The propeller hubs of a toy quadcopter are open at the top. A cap has to close each one and give it a smooth, blunt end. Heights are from the hub's top face.

- Hub: 9.9 mm across at the top, with a round recess 8.4 mm wide, crossed by a rib 3.2 mm down.
- In the middle of the recess a tube, 3.9 mm across, rises to -1.2.
- The cap turns with the propeller at about 4,500 rpm flat out and must stay on by itself.
- It should stay under 20 mm high, so that the body remains the tallest part of the craft.
- It is fitted with a hand press, after the propeller.
- Every gram counts, and 400,000 are needed a year.

No screw or glue is needed for so light a cap. A ring-shaped spigot, 8.5 mm across and 3 mm long, is pressed into the 8.4 mm recess. The squeeze is 0.1 / 8.4 = 1.2 %, which polypropylene takes without cracking. The spigot's lower edge is bevelled so that it starts easily, and the 9.9 mm shoulder stops it flush with the hub.

Above the shoulder the outline curves in to a rounded tip 8.7 mm high, well inside the limit. The cap is round about its axis, which keeps it in balance.

The inside is hollow, with about 0.7 mm of wall at spigot and tip. That saves mass and leaves room for the hub's tube. Just above the shoulder the wall is twice as thick, 1.4 mm, because the core has to draw out through the narrower spigot. A sink mark could show there, so the gate belongs at the shoulder, where it keeps this thick ring packed as it cools. Everything inside narrows toward the tip, so a plain core forms it. The mould parts at the shoulder, where the seam with the hub hides the line.

The part in CadQuery (millimetres):

```python
"""Spinner. The hub's top face, from which the brief counts heights, lies at z = 49.8."""

import cadquery as cq

WALL = 0.7  # polypropylene airframe
HUB_TOP_Z = 49.8
SPINNER_TIP_Z = 58.5
HUB_TOP_D = 9.9
HUB_ROOM_D = 8.4
SPIGOT_L, SPIGOT_BITE = 3, 0.1  # the spigot is pressed into the hub's recess

base, height, spigot = HUB_TOP_D / 2, SPINNER_TIP_Z - HUB_TOP_Z, (HUB_ROOM_D + SPIGOT_BITE) / 2
end_z, inside = HUB_TOP_Z - SPIGOT_L, spigot - WALL
waist_z, top_z = HUB_TOP_Z + 0.44 * height, SPINNER_TIP_Z - WALL - 0.05

spinner = (
    cq.Workplane("XZ")
    .moveTo(base, HUB_TOP_Z)
    .spline(
        [
            (0.82 * base, HUB_TOP_Z + 0.52 * height),
            (0.48 * base, HUB_TOP_Z + 0.88 * height),
            (0, SPINNER_TIP_Z),
        ],
        tangents=[(-0.08, 1), (-1, 0)],
        includeCurrent=True,
    )
    .lineTo(0, top_z)
    .spline(
        [(0.39 * base, HUB_TOP_Z + 0.81 * height), (inside - 0.08, waist_z)],
        tangents=[(1, 0), (0.25, -1)],
        includeCurrent=True,
    )  # hollow
    .lineTo(inside, end_z)
    .lineTo(spigot - 0.2, end_z)
    .lineTo(spigot, end_z + 0.3)
    .lineTo(spigot, HUB_TOP_Z)
    .close()
    .revolve(360, (0, 0), (0, 1))
)

result = spinner
```
